This is the fixed platform of a pan-and-tilt camera, hung below its cover on three M3 pillars on a 134 mm circle at 60, 180 and 300 degrees; 150 a year. From its centre it locates a bearing housing by a 29 mm pilot and three M3 screws on a 39 mm circle from 0 degrees, the pan motor with its shaft and 9 mm boss at x 36 and ears for M3 at x 43, y ±15.5, and a plug with M3 ears at x −41, y ±25, and a sensor's lead must pass down near y 44. The whole must lift through a 150 mm opening, and at 3 g it carries about 12 N in damp air.

Gear mesh decides this part: bearing and motor must sit 36 mm apart, so both locate in holes of one flat plate. That makes it a laser-cut disc of aluminium 5052, 3 mm thick.

The disc is 144 across. It clears the 150 opening by 3 mm a side and leaves 3.3 mm of metal outside the pillar holes.

The housing's pilot and the motor's boss each get 0.2 mm of play. A second 9.2 mm hole at y 44 takes the sensor's lead, the same size as the motor's.

Pillar and housing screws pass through holes of 3.4. Motor and plug, fitted from below, have threads tapped in the plate, six turns of M3, so no nuts lie near the gears. A load of 12 N is nothing to 3 mm; the thread sets the thickness.

CAD program (build123d, mm):

```python
"""Pan plate."""

import math
from build123d import *

SHEET = 3
CLEAR = {3: 3.4, 4: 4.5, 5: 5.5, 6: 6.6, 12: 12.5, 16: 16.5}
PILLAR_PCD = 134
PAN_PLATE_D = 144
HOUSING_PILOT = 29
HOUSING_PCD = 39
MODULE = 1
WHEEL_TEETH = 54
PINION_TEETH = 18
GEAR_CENTRES = MODULE * (WHEEL_TEETH + PINION_TEETH) / 2
STEPPER_OFFSET = 7
STEPPER_EARS = 31
STEPPER_BOSS = 9
CAMERA_PLUG = (-41, 0, 40, 24, 14, 50, 90)  # a unit under the pan plate


def ring_of(count, radius, start=0):
    return [(radius * math.cos(a), radius * math.sin(a)) for a in (math.radians(start + 360 * k / count) for k in range(count))]


def ears(unit):
    x, y, *_, pitch, turn = unit
    return [(x + a, y + b) for a, b in ring_of(2, pitch / 2, turn)]


def circles(plane, places, d):
    with BuildSketch(plane) as pattern, Locations(*places):
        Circle(d / 2)
    return pattern.sketch


def disc(d):
    return circles(Plane.XY, [(0, 0)], d)


CENTRE = [(0, 0)]
PILLARS = ring_of(3, PILLAR_PCD / 2, 60)
HOUSING_SCREWS = ring_of(3, HOUSING_PCD / 2)
PAN_MOTOR_X = GEAR_CENTRES + STEPPER_OFFSET
PAN_MOTOR_SCREWS = [(PAN_MOTOR_X, s * STEPPER_EARS / 2) for s in (-1, 1)]
PAN_WIRE_HOLE = (0, 44)
shape = disc(PAN_PLATE_D)
thickness = SHEET
holes = [(CENTRE, HOUSING_PILOT + 0.2), (PILLARS + HOUSING_SCREWS, CLEAR[3]), ([(GEAR_CENTRES, 0), PAN_WIRE_HOLE], STEPPER_BOSS + 0.2), (PAN_MOTOR_SCREWS + ears(CAMERA_PLUG), 3)]

with BuildPart() as plate:
    with BuildSketch():
        add(shape)
        for places, d in holes:
            with Locations(*places):
                Circle(d / 2, mode=Mode.SUBTRACT)
    extrude(amount=thickness, dir=(0, 0, 1))

result = plate.part
```
